Where a steel foot is screwed down on an aluminium lug, a plastic hood 3 mm thick lies between the two. Each M8 screw passes the hood through a 23 mm hole, and the next screw is 30 mm away. This part sits round the screw in that hole and carries the clamping force, about 15 kN, so that the hood is not crushed and the screw does not work loose as the plastic creeps. The hood must stay free to grow with heat. Rain and foam get in. A robot has four such places, which makes 120 parts a year.

The spacer has to be thicker than the hood, or the foot lands on the plastic. It is a flat ring cut by laser from 4 mm sheet, which leaves the hood 1 mm of play under the foot. A ring 3 mm thick like the hood would leave nothing for the spread of either, and a hood 0.1 mm thicker than the ring would take the whole clamp and could not move. The foot stands 1 mm higher than it would on a 3 mm ring, so I ask the designer of the post that is welded on it to cut the post to 167 mm instead of 168. The M8 x 25 screw still has 11 mm of thread in the lug. The sheet sets the thickness, and no face needs machining. Tumbling takes off the burrs, which would otherwise settle under load and slacken the screw.

I use 304 because the place stays wet and a coating would creep or flake under the clamp.

The bore is 9 mm, normal clearance for M8. The outside is 20 mm, which gives 250 mm² of face. At 15 kN the aluminium lug sees 60 MPa, well below its yield. The ring is 3 mm smaller than the hole in the hood, so the plastic has 1.5 mm to move on each side before it touches.

The part in CadQuery (millimetres):

```python
"""Lug spacer."""

import cadquery as cq

CLEAR = {3: 3.4, 4: 4.5, 5: 5.5, 6: 6.6, 8: 9, 10: 11, 12: 13.5, 16: 17.5}
HOOD_WALL = 3
LUG_HOLE = 23

outside = LUG_HOLE - 3
bore = CLEAR[8]
length = HOOD_WALL + 1  # 4 mm sheet: the foot must not land on the hood

result = cq.Workplane("XY").circle(outside / 2).circle(bore / 2).extrude(length)
```
